The battery bay of a drone breathes through a window in the front slope of its cover. Fill that window so that air passes and falling rain mostly doesn't.

The slope leans back at 42° from level. The window is a trapezoid, 200 mm wide at its lower edge, 172 mm at its upper edge and 72 mm up the slope. The cover is flat for about 90 mm up the slope, with the window in the middle, and is 2 mm thick. A trough behind the window catches what gets through, so a little water is allowed. A 60 mm fan moves the air.

The only loads are airflow in flight and a hand that lifts the cover. It sits in full sun. Sixty a year.

Slanting slots in a thin plate would need a tool that opens along them or has angled slides, and 60 a year don't repay one. Printed in PA12 powder, they cost no extra work.

The plate is 3.5 mm thick and lies on the outside of the cover. It measures 212 mm below, 184 mm above and 84 mm up the slope, so a rim of 6 mm above and below, and of 5 to 7 mm at the sides, gives a seat for adhesive and still lies on the flat.

Ten slots, 1.8 mm wide and 7 mm apart, tilt 58° from the plate's normal and open downhill. Through the thickness each one shifts by 3.5 × tan 58° = 5.6 mm, while its mouth is only 3.4 mm high. So there is no straight way in square to the plate, and water that clings to a slat runs outward. About 3.6 mm of nylon stays between the mouths.

Slats alone are too weak for the hand that lifts the cover. Each is a strip 1.9 mm thick and 6.6 mm deep, up to 193 mm long between the plate's sides, and at 1700 N/mm² a push of 1 N at the middle of such a length bends it by 193³ / (192 × 1700 × 3.8) = about 6 mm. So three ribs, 3 mm wide, 49 mm apart and as thick as the plate, run across all the slots. No slat spans more than about 46 mm, and a finger's 10 N bends it by 10 × 46³ / (192 × 1700 × 3.8) = about 0.8 mm and the two ribs beside it by about 0.5 mm. The ribs close about 5% of the slots' length.

The part in FreeCAD (millimetres):

```python
"""Grille."""

import FreeCAD as App
import Part
from FreeCAD import Vector

GRILLE, GRILLE_T, GRILLE_RIM, SLATS, SLAT_TILT = (212, 184, 84), 3.5, 6, 10, 58
RIBS, RIB_W, RIB_STEP = 3, 3, 49  # they run up the slope and hold the slats

wide, narrow, length = (size / 2 for size in GRILLE)
step = 2 * (length - GRILLE_RIM - 1) / SLATS

frame = Part.makePolygon([
    Vector(-wide, -length, 0),
    Vector(wide, -length, 0),
    Vector(narrow, length, 0),
    Vector(-narrow, length, 0),
    Vector(-wide, -length, 0),
])
grille = Part.Face(frame).extrude(Vector(0, 0, GRILLE_T))
corners = [e for e in grille.Edges if abs(e.CenterOfMass.z - GRILLE_T / 2) < 0.01]
grille = grille.makeFillet(5, corners)

slats = []
for k in range(SLATS):
    y = (k - (SLATS - 1) / 2) * step
    half = (wide + narrow) / 2 - (wide - narrow) / 2 * y / length - GRILLE_RIM - 1
    slat = Part.makeBox(2 * half, 1.8, 4 * GRILLE_T, Vector(-half, -0.9, -2 * GRILLE_T))
    slat.rotate(Vector(0, 0, 0), Vector(1, 0, 0), SLAT_TILT)
    slat.translate(Vector(0, y, GRILLE_T / 2))
    slats.append(slat)
grille = grille.cut(slats)

rib_length = 2 * length - GRILLE_RIM
ribs = []
for k in range(RIBS):
    x = (k - (RIBS - 1) / 2) * RIB_STEP
    ribs.append(Part.makeBox(RIB_W, rib_length, GRILLE_T, Vector(x - RIB_W / 2, -rib_length / 2, 0)))
grille = grille.multiFuse(ribs).removeSplitter()

result = grille
Part.show(result)
```
